- Needed: 3,000 a year, for dry rooms.
- Purpose: top, sides and rear of a rack fan tray. It holds the fans and stiffens the tray, which hangs from its front panel.
- Datum: x from the centre, y from the panel's front face, z from the floor's underside.
- Floor: top face z 2, 443 wide, rear edge y 207, inside bend radius 1.5 at the panel. M4 studs at x ±209.5, y 22 and 167, 8 proud.
- Panel: back face y 2, top z 43.5. M4 studs at x ±207.5, z 32, 8 long; each pulls about 50 N.
- Fans: three, 120 x 120 x 25, holes on a 105 square, centres x 0 and ±128, y 118.5, blowing up. Blades start 6 below the frame's top. Keep 10 free beneath. Their 5 mm screws have 90° countersunk heads, 6.8 across.
- Behind the panel: switches out to x ±72; circuit board from y 7; its spacers up to z 31.75.
- At the rear, z 22: DC inlet with M8 neck at x -64, its 3.5 mm cord to be relieved of pull; probe bush at x 64, double-D 9.5 x 8.4.
- A 12 mm finger stays out. A hand presses 100 N on the top's front edge.

To stiffen the tray, the cover must close the floor into a box and reach the panel. It is 1.5 mm DC01 steel, punched flat, bent and powder-coated, with flanged side and rear walls.

The front ends of the side walls turn outward as lugs onto the panel's studs. Their slots are 14.5 tall, so the cover goes forward while raised 9 mm, clear of the 8 mm floor studs, and then drops. The flange holes are 6 mm, which lets the lugs pull up tight to the panel.

The top is at z 41, which leaves 12.5 mm under the fans. Each grille has six rings of 7 mm slots and eight 2 mm spokes, about 74% open. The fan holes are countersunk only 0.6 mm deep.

An 8 mm lip stiffens the front edge and passes above the spacers. Two legs at x ±100, outside the switches, land on the floor's bend under a hand.

A bridge lanced beside the inlet takes a cord tie.

The part in CadQuery (millimetres):

```python
"""Cover."""

from math import asin, cos, radians, sin, sqrt
import cadquery as cq

CHASSIS_T = 2
FLOOR_D = 207
STUD_X = 209.5
STUD_REAR = 167
STUD_FRONT = 22
STUDS = [(side * STUD_X, y) for y in (STUD_FRONT, STUD_REAR) for side in (-1, 1)]
WELD_STUD_X = 207.5
WELD_STUD_Z = 32
COVER_T, COVER_R = 1.5, 1.2  # sheet and inside radius
COVER_W, COVER_TOP, COVER_REAR, FLANGE_W, FLANGE_CORNER = 398, 41, 196, 16, 4
COVER_FRONT, CORNER_GAP = CHASSIS_T + 0.5, 0.3
SIDE_START, SIDE_END = COVER_FRONT + COVER_R + COVER_T, COVER_REAR - COVER_T - CORNER_GAP
LIP_W, LIP_H = 386, 8  # stiffens the top behind the panel
LEG_X, LEG_W, LEG_END = 100, 40, CHASSIS_T + 1  # the lip's legs land on the floor's bend under a hand
STUD_PASS = 6  # leaves the cover free to draw up to the panel
LUG_END, LUG_LOW, LUG_HIGH = 221, 7, 38  # the lugs tie the side walls to the panel, so that the whole box carries the overhang
LUG_SLOT_W, LUG_DROP = 5.5, 9  # the lugs go over their studs first, then the cover drops onto those of the floor
LUG_SLOT, LUG_SLOT_Z = (LUG_DROP + LUG_SLOT_W, LUG_SLOT_W), WELD_STUD_Z - LUG_DROP / 2
PORT_X, PORT_Z = 64, 22  # DC inlet and probe bush, in line with the gaps between the fans
JACK_HOLE = 8.4  # for the M8 neck of a 5.5 x 2.1 jack
BUSH_HOLE = 9.5
BUSH_FLATS = 8.4
BRIDGE, BRIDGE_X = (20, 4, 3.5), -PORT_X - 30  # a tie through this bridge takes the pull of the adapter's cord off its plug
RINGS, RING_FIRST, RING_PITCH, SPOKES, WEB, GRILLE_EYE, SLOT_CORNER = 6, 5.5, 9, 8, 2, 6, 0.6
FAN_PITCH = 128
FAN_Y = 118.5
FAN_SQUARE = 105
FANS = [(i * FAN_PITCH, FAN_Y) for i in (-1, 0, 1)]
FAN_SCREWS = [(x + i * FAN_SQUARE / 2, y + j * FAN_SQUARE / 2) for x, y in FANS for j in (-1, 1) for i in (-1, 1)]
SCREW_HOLE = 5.6
SINK_D = 6.8


def grille_slot(ring):
    """One opening of a ring, between two spokes, centred on +x."""
    inner = RING_FIRST + ring * RING_PITCH
    outer = inner + RING_PITCH - WEB
    half = radians(180 / SPOKES)
    (x1, y1), (x2, y2) = [
        (r * cos(half - asin(WEB / 2 / r)), r * sin(half - asin(WEB / 2 / r))) for r in (inner, outer)
    ]
    return (
        cq.Workplane()
        .moveTo(x1, -y1)
        .lineTo(x2, -y2)
        .threePointArc((outer, 0), (x2, y2))
        .lineTo(x1, y1)
        .threePointArc((inner, 0), (x1, -y1))
        .close()
        .extrude(COVER_TOP)
        .edges("|Z")
        .fillet(SLOT_CORNER)
    )


def grille():
    openings = cq.Workplane().circle(GRILLE_EYE / 2).extrude(COVER_TOP)
    for ring in range(RINGS):
        slot = grille_slot(ring).val()
        openings.add(
            cq.Workplane().polarArray(0, 180 / SPOKES, 360, SPOKES).eachpoint(lambda loc: slot.moved(loc))
        )
    return cq.Compound.makeCompound(openings.vals())


def cover_section(workplane, start, wall, edge):
    """Top, wall and foot flange of the cover; wall is the wall's outer face."""
    top_x, top_z = wall - COVER_T - COVER_R, COVER_TOP - COVER_T - COVER_R  # centres of the bends
    foot_x, foot_z = wall + COVER_R, CHASSIS_T + COVER_T + COVER_R
    return (
        workplane.moveTo(start, COVER_TOP)
        .lineTo(top_x, COVER_TOP)
        .tangentArcPoint((wall, top_z), relative=False)
        .lineTo(wall, foot_z)
        .tangentArcPoint((foot_x, CHASSIS_T + COVER_T), relative=False)
        .lineTo(edge, CHASSIS_T + COVER_T)
        .lineTo(edge, CHASSIS_T)
        .lineTo(foot_x, CHASSIS_T)
        .tangentArcPoint((wall - COVER_T, foot_z), relative=False)
        .lineTo(wall - COVER_T, top_z)
        .tangentArcPoint((top_x, COVER_TOP - COVER_T), relative=False)
        .lineTo(start, COVER_TOP - COVER_T)
        .close()
    )


def cover_lug():
    """The front end of the right wall, bent outward to lie on the back of the panel."""
    wall, face = COVER_W / 2, CHASSIS_T + COVER_T
    lug = (
        cq.Workplane(origin=(0, 0, LUG_LOW))
        .moveTo(wall, SIDE_START)
        .lineTo(wall, face + COVER_R)
        .tangentArcPoint((wall + COVER_R, face), relative=False)
        .lineTo(LUG_END, face)
        .lineTo(LUG_END, CHASSIS_T)
        .lineTo(wall + COVER_R, CHASSIS_T)
        .tangentArcPoint((wall - COVER_T, face + COVER_R), relative=False)
        .lineTo(wall - COVER_T, SIDE_START)
        .close()
        .extrude(LUG_HIGH - LUG_LOW)
        .edges("|Y and >X")
        .fillet(FLANGE_CORNER)
    )
    slot = cq.Workplane("XZ").center(WELD_STUD_X, LUG_SLOT_Z).slot2D(*LUG_SLOT, 90).extrude(-SIDE_START)
    return lug.cut(slot)


bend, half = COVER_R + COVER_T, COVER_W / 2
openings = grille()

side = (
    cover_section(cq.Workplane("XZ", origin=(0, SIDE_START, 0)), 0, half, half + FLANGE_W)
    .extrude(SIDE_START - SIDE_END)
    .edges("|Z and >X")
    .fillet(FLANGE_CORNER)
    .union(cover_lug())
)
cover = side.mirror("YZ", union=True).cut(
    cq.Workplane(origin=(0, COVER_REAR, COVER_TOP)).box(2 * COVER_W, 2 * bend, 2 * bend)
)

# open reliefs at the rear corners
reliefs = (
    cq.Workplane(origin=(0, COVER_REAR, COVER_TOP)).rarray(COVER_W, 1, 2, 1).box(2 * bend, 4 * bend, 2 * bend)
)
flat = sqrt(BUSH_HOLE**2 - BUSH_FLATS**2) / 2
bush = (
    cq.Workplane("XZ", origin=(PORT_X, COVER_REAR, PORT_Z))
    .moveTo(-flat, -BUSH_FLATS / 2)
    .lineTo(flat, -BUSH_FLATS / 2)
    .threePointArc((BUSH_HOLE / 2, 0), (flat, BUSH_FLATS / 2))
    .lineTo(-flat, BUSH_FLATS / 2)
    .threePointArc((-BUSH_HOLE / 2, 0), (-flat, -BUSH_FLATS / 2))
    .close()
    .extrude(COVER_T)
)
jack = cq.Workplane("XZ", origin=(-PORT_X, COVER_REAR, PORT_Z)).circle(JACK_HOLE / 2).extrude(COVER_T)
window = cq.Workplane("XZ", origin=(BRIDGE_X, COVER_REAR, PORT_Z)).rect(*BRIDGE[:2]).extrude(COVER_T)

span, rise = BRIDGE[0] / 2, BRIDGE[2]
arch = [(-span, 0), (rise - span, rise), (span - rise, rise), (span, 0)]
bridge = (
    cq.Workplane(origin=(BRIDGE_X, COVER_REAR, PORT_Z))
    .polyline([(x, y - COVER_T) for x, y in arch] + arch[::-1])
    .close()
    .extrude(BRIDGE[1] / 2, both=True)
)
rear_wall = (
    cover_section(cq.Workplane("YZ"), COVER_REAR - 2 * bend, COVER_REAR, FLOOR_D)
    .extrude(half, both=True)
    .cut(reliefs)
    .cut(bush)
    .cut(jack)
    .cut(window)
    .union(bridge)
)

lip = (
    cq.Workplane("YZ")
    .moveTo(COVER_FRONT, COVER_TOP - LIP_H)
    .lineTo(COVER_FRONT, COVER_TOP - bend)
    .tangentArcPoint((SIDE_START, COVER_TOP), relative=False)
    .lineTo(SIDE_START + bend, COVER_TOP)
    .lineTo(SIDE_START + bend, COVER_TOP - COVER_T)
    .lineTo(SIDE_START, COVER_TOP - COVER_T)
    .tangentArcPoint((COVER_FRONT + COVER_T, COVER_TOP - bend), relative=False)
    .lineTo(COVER_FRONT + COVER_T, COVER_TOP - LIP_H)
    .close()
    .extrude(LIP_W / 2, both=True)
)
legs = (
    cq.Workplane(origin=(0, COVER_FRONT, LEG_END))
    .rarray(2 * LEG_X, 1, 2, 1)
    .box(LEG_W, COVER_T, COVER_TOP - bend - LEG_END, centered=(True, False, False))
)

cover = (
    cover.union(rear_wall)
    .union(lip)
    .union(legs)
    .cut(cq.Workplane().pushPoints(FANS).eachpoint(lambda loc: openings.moved(loc)))
    .cut(cq.Workplane().pushPoints(STUDS).circle(STUD_PASS / 2).extrude(COVER_TOP))
    .faces(">Z")
    .workplane(origin=(0, 0, COVER_TOP))
    .pushPoints(FAN_SCREWS)
    .cskHole(SCREW_HOLE, SINK_D, 90, COVER_T)
)

result = cover
```
